On a pipe handling arm, a gripper beam tilts about a wrist pin, and a cylinder at the beam's end drives it. We need the side plate that ties beam, wrist and cylinder together, one on each side.

The datum is the wrist axis, with n toward the pipe and a along the beam.
- The beam is a hollow section, 80 mm wide between the plates, with its corners rounded to a radius of 12 mm. It fills n = 40 to 100 and a = -580 to 580.
- The wrist's boss is a 76 mm round at the datum.
- The cylinder's 30 mm pin is at n = 80, a = -680. Its eye is 79 mm wide and 62 mm across. An M8 bolt keeps the pin, 25 mm from its axis toward the wrist. As the beam tilts out, the cylinder turns from nearly along it to square across it.

The fork that holds the wrist is 100 mm wide inside. The cylinder gives 39 kN, and the pipe weighs up to 200 kg. We need 48 plates a year.

The fork sets the thickness: (100 - 80) / 2 leaves 10 mm a side, so I use 8 mm S355 and keep 2 mm of running clearance.

One long plate joins all three points, so the cylinder's force reaches the wrist without a joint on the way. It runs from a = -722 to 200. Along the beam it is 46 mm wide, and its edges stop 6 and 8 mm inside the beam's. There they lie over the beam's rounded corners, 1.6 and 0.7 mm off the steel, so the fillet welds need legs longer by that gap.

At the wrist it widens round a 76.4 mm hole, into which the boss is welded. Past the beam's end it forms an eye for the cylinder, with at least 19 mm of steel from the bore to the plate's edge. Half of 39 kN presses there with 82 MPa.

The neck between this eye and the beam is too weak for the full force. If the pipe catches while the cylinder stands square to the beam, 39 kN act 100 mm from the beam's end on two sections of 8 x 46 mm. That makes 690 MPa, and S355 yields at 355. A wider neck alone wouldn't help. If the pipe catches at its upper gripper, the same force also bends the beam and both plates just below the wrist, 580 mm from the cylinder's pin. With the beam's 6 mm wall their section modulus is 29 cm3, which makes 780 MPa. So the neck stays 46 mm wide, and I ask the hydraulics' designer to set this cylinder's pressure limiters to 50 bar pushing and 80 bar pulling, which is 10 kN each way and leaves 180 MPa in the neck. That holds only while the cylinder drives. At rest its counterbalance valve shuts the oil in, and the arm's swing can load a caught pipe further. So I also ask for this valve to relieve at 65 bar on the piston's side and 105 bar on the rod's, which is 13 kN, with 230 MPa in the neck and 260 MPa below the wrist. At its shortest lever of 120 mm the cylinder then still gives 1.2 kNm, and a pipe of 200 kg, 0.3 m from the wrist, needs 0.6, and the beam with its grippers, some 80 kg at 0.15 m, another 0.1. No arm may take a pipe before the limiters and the valve are set.

The pin's bore is finished in line with its partner after welding. A 9 mm hole bolts the plate to the mill's table.

The model, in FreeCAD:

```python
"""Beam cheek."""

import math
import FreeCAD as App
import Part
from FreeCAD import Vector

Z = Vector(0, 0, 1)
CLEAR = {3: 3.4, 6: 6.6, 8: 9, 10: 11, 12: 13.5, 16: 17.5, 20: 22}
PIN_EAR = 10
GRIP_CHEEK_T = 8
PITCH_EYE = (80, -680)


def polar(r, angle):
    return r * math.cos(math.radians(angle)), r * math.sin(math.radians(angle))


def moved(spots, at):
    return [(x + at[0], y + at[1]) for x, y in spots]


def outline(corners):
    """A face through corners (x, y) or (x, y, radius)."""
    marks = []
    for before, corner, after in zip(corners[-1:] + corners[:-1], corners, corners[1:] + corners[:1]):
        at = Vector(corner[0], corner[1], 0)
        if len(corner) == 2:
            marks.append([at])
            continue
        back = (Vector(before[0], before[1], 0) - at).normalize()
        on = (Vector(after[0], after[1], 0) - at).normalize()
        r, half = corner[2], back.getAngle(on) / 2
        marks.append([at + back * (r / math.tan(half)), at + (back + on).normalize() * (r / math.sin(half) - r), at + on * (r / math.tan(half))])
    edges = []
    for mark, following in zip(marks, marks[1:] + marks[:1]):
        if len(mark) == 3:
            edges.append(Part.Arc(*mark).toShape())
        if (following[0] - mark[-1]).Length > 1e-6:
            edges.append(Part.LineSegment(mark[-1], following[0]).toShape())
    return Part.Face(Part.Wire(edges))


def plate(t, corners):
    return outline(corners).extrude(Z * t)


def holes(shape, d, spots, z0=-1, z1=300):
    return shape.cut([Part.makeCylinder(d / 2, z1 - z0, Vector(x, y, z0), Z) for x, y in spots])


def pin_eye(shape, at, d, angle=0):
    """The bore of a flanged pin, and the thread of the bolt that keeps it."""
    shape = holes(shape, d, [at])
    return holes(shape, 8, moved([polar(d / 2 + PIN_EAR, angle)], at))


def fixture_holes(shape, *spots):
    """They hold a plate on the mill's table."""
    return holes(shape, CLEAR[8], spots)


n, a = PITCH_EYE
p = plate(GRIP_CHEEK_T, [(46, a - 42, 32), (n + 42, a - 42, 32), (n + 42, a + 60, 20), (92, a + 95, 10), (92, 200, 10), (50, 200, 10), (-58, 40, 50), (-58, -58, 50), (46, -58, 15)])
p = holes(p, 76.4, [(0, 0)])
p = pin_eye(p, PITCH_EYE, 30, 90)
p = fixture_holes(p, (70, -200))

result = p
Part.show(result)
```
